- Joins two aluminium profiles at right angles in the frame of a hand-turned control panel.
- Datum: the point where the profiles' outer faces would meet.
- Each profile ends 58 mm from it and is 130 mm deep.
- Each end has two M5 threads at ±56 mm from the middle of the depth, 36 mm in from its outer face.
- The space between the profiles should stay open to the inside.
- Operators brush past it, so it must have no sharp corner.
- Load: part of a panel that weighs under 15 kg, plus hand pulls of about 100 N.
- 80 a year.

Eighty a year don't pay for a mould, and screw wells from two directions in a hollow body would need several milling set-ups. Printed PA12 has neither problem, and it is tough enough for knocks.

Each profile is held by two M5 screws, driven from the corner's far side through deep wells. The wells from the two directions cross 36 mm in. The heads sit beyond the crossing, 45 to 50 mm in, so neither blocks the other. Under each head 8 mm of plastic is clamped.

Between the screws the body is hollow toward the inside, with walls of about 4 mm. Toward the front and back it stays solid for 19 mm, where the screws pull. The outside stands 1 mm proud of the profiles and 2 mm at front and back, which hides small errors in their saw cuts. A broad bevel and 11 mm chamfers take away the sharp corner on the outside. The outer edges of the two end faces are rounded by 1 mm. Left square, they would stand at least 1 mm proud of the profiles, and at the front they would meet in a sharp point on the panel's inner side, where a hand can catch. A larger radius would open a groove along the profiles' outer faces, which lie 1 mm lower.

The four screw wells open half into the chamfers, which leaves a 45° edge at each printed mouth, on the side toward the front or back. That is too sharp for the brief, so each mouth is rounded by 1 mm by hand after printing, with a deburring blade, and felt with a finger before the part is fitted. That makes 320 mouths a year. The model shows them unrounded.

The model, in CadQuery:

```python
"""Pendant corner."""

import cadquery as cq


def pm(half, middle=0):
    """The two values that lie half to each side of the middle."""
    return (middle - half, middle + half)


CLEAR = {3: 3.4, 4: 4.5, 5: 5.5, 6: 6.6, 8: 9, 10: 11, 12: 13.5, 16: 17.5}
SINK_D = {4: 8.5, 5: 9.5, 6: 11, 8: 14, 10: 17.5, 12: 20}
PENDANT_D = 130
CORNER = 58
CORNER_BEVEL = 26
RIM_PORTS = (pm(56), -36)
CORNER_GRIP = 8


def sink(body, plane, points, size, through, depth):
    """A clearance hole, counterbored for a cap screw's head."""
    return body.copyWorkplane(plane).pushPoints(points).cboreHole(CLEAR[size], SINK_D[size], depth, through)


y, port = RIM_PORTS
corner = (
    cq.Workplane("XZ", origin=(0, PENDANT_D / 2 + 2, 0))
    .polyline([(-CORNER, -CORNER), (1, -CORNER), (1, -CORNER_BEVEL), (-CORNER_BEVEL, 1), (-CORNER, 1)])
    .close()
    .extrude(PENDANT_D + 4)
)
corner = corner.faces("<Y or >Y").edges("not(<X or <Z)").chamfer(11)
corner = corner.faces("<X or <Z").edges().fillet(1)  # round the end faces

# The wells' mouths are rounded by 1 by hand after printing
corner = sink(
    corner, cq.Workplane("YZ", origin=(1, 0, 0)), [(v, port) for v in y], 5, CORNER + 1, CORNER + 1 - CORNER_GRIP
)
corner = sink(
    corner, cq.Workplane("XY", origin=(0, 0, 1)), [(port, v) for v in y], 5, CORNER + 1, CORNER + 1 - CORNER_GRIP
)

# hollow toward the inside
hollow = (
    cq.Workplane("XZ", origin=(0, y[1] - 8, 0))
    .polyline(
        [(-CORNER, -CORNER), (-3, -CORNER), (-3, -CORNER_BEVEL - 2), (-CORNER_BEVEL - 2, -3), (-CORNER, -3)]
    )
    .close()
    .extrude(2 * (y[1] - 8))
)

result = corner.cut(hollow)
```
